A slim shaft takes one wrist drive of a robot forward past another motor, whose flat side lies 7 mm from the shaft's axis. Measured from the middle of a rigid clamp coupling (8 mm bore, 25 mm long, shared with a second shaft), it runs in a 12 mm lip seal at 85.5 to 88.5 mm and a 10 × 19 × 5 ball bearing at 88.5 to 93.5, then carries a 4 mm spacer and a keyed pinion of 8 mm bore at 97.5 to 107.5. It passes 2 N m at peak, turns at up to 6,000 rpm in both directions, has grease or oil beyond the seal, and is needed 2,000 times a year.

The neighbouring motor allows a shaft of less than 14 mm, and the seal wants 12. So the body is 12 mm and clears the motor by 1 mm. C45 bright bar comes close to that size, so only the ends are turned. The body is induction hardened and ground, because the seal's lip runs on it.

The bar steps down to 10 mm for the bearing, with a shoulder that locates it and a small taper that leads the seal on. Both ends are 8 mm. There 2 N m gives 16 × 2,000 / (π × 8³) = 20 MPa before the keyseat's notch, so size follows the bores and not strength.

Each end has a seat for a 2 × 2 × 6 key. An M3 thread in the front end clamps pinion, spacer and bearing in one stack. The shaft is 106.5 mm long.

CAD program (FreeCAD, mm):

```python
"""Long shaft, along Z, with the pinion's end toward +Z. The middle of the coupling lies at z = 327.5, not at the origin."""

import math
import FreeCAD as App
import Part
from FreeCAD import Vector

PX = Vector(1, 0, 0)
PZ = Vector(0, 0, 1)
PITCH = {3: 0.5}
TAP_DRILL = {3: 2.5}
DRILL_POINT = 140


def pad(at, w, h, over):
    """A flat that looks along X, w along Y, milled by a cutter of radius w / 2."""
    r, s = w / 2, h / 2 - w / 2
    a, b = at + Vector(0, -r, -s), at + Vector(0, r, -s)
    c, d = at + Vector(0, r, s), at + Vector(0, -r, s)
    wire = Part.Wire([
        Part.Arc(a, at + Vector(0, 0, -h / 2), b).toShape(),
        Part.LineSegment(b, c).toShape(),
        Part.Arc(c, at + Vector(0, 0, h / 2), d).toShape(),
        Part.LineSegment(d, a).toShape(),
    ])
    return Part.Face(wire).extrude(PX * over)


def tap_drill(m, depth):
    """Diameter and full depth of the hole under a thread."""
    return TAP_DRILL[m], depth + 2 * PITCH[m]


def tapped(at, m, depth):
    """The room of a tapped hole that goes down from at."""
    d, deep = tap_drill(m, depth)
    point = math.tan(math.radians(90 - DRILL_POINT / 2))
    thread = Part.makeCylinder(m / 2, depth, at, -PZ)
    drill = Part.makeCylinder(d / 2, deep, at, -PZ)
    tip = Part.makeCone(d / 2, 0, d / 2 * point, at - PZ * deep, -PZ)
    return thread.fuse(drill).fuse(tip).removeSplitter()


MOTOR_SHAFT, MOTOR_SHOULDER, MOTOR_KEY = 8, 13, 2
BEARING_W = 5
GEAR_W = 10
JOINT_F = 420
FORE_WALL = 8
J5_MOTOR_F = JOINT_F - FORE_WALL
FRONT_GEAR_F = J5_MOTOR_F + MOTOR_SHOULDER
SPACER_L = 4
FRONT_BEARING_F = FRONT_GEAR_F - SPACER_L - BEARING_W
COUPLING_L = 25
COUPLING_F = 327.5
SHAFT_END_R, SHAFT_END, COUPLED = MOTOR_SHAFT / 2 - 0.01, FRONT_GEAR_F + GEAR_W - 0.5, COUPLING_L / 2 + 0.5
CHAMFER = 0.3
# (r, z)
SHAFT = [
    (0, COUPLING_F + 0.5),
    (SHAFT_END_R - CHAMFER, COUPLING_F + 0.5),
    (SHAFT_END_R, COUPLING_F + 0.5 + CHAMFER),
    (SHAFT_END_R, COUPLING_F + COUPLED),
    (6 - CHAMFER, COUPLING_F + COUPLED),
    (6, COUPLING_F + COUPLED + CHAMFER),
    (6, FRONT_BEARING_F - 0.7),
    (5.7, FRONT_BEARING_F),
    (5, FRONT_BEARING_F),
    (5, FRONT_GEAR_F - 0.5 - CHAMFER),
    (5 - CHAMFER, FRONT_GEAR_F - 0.5),
    (SHAFT_END_R, FRONT_GEAR_F - 0.5),
    (SHAFT_END_R, SHAFT_END - CHAMFER),
    (SHAFT_END_R - CHAMFER, SHAFT_END),
    (0, SHAFT_END),
]
SHAFT_KEYS = [Vector(2.8, 0, f) for f in (SHAFT_END - GEAR_W / 2, COUPLING_F + COUPLED / 2)]

profile = Part.makePolygon([Vector(r, 0, z) for r, z in SHAFT + SHAFT[:1]])
piece = Part.Face(profile).revolve(Vector(0, 0, 0), PZ, 360)
for p in SHAFT_KEYS:
    piece = piece.cut(pad(p, MOTOR_KEY, 6, 2))
piece = piece.cut(tapped(Vector(0, 0, SHAFT_END), 3, 7.5))

result = piece.removeSplitter()
Part.show(result)
```
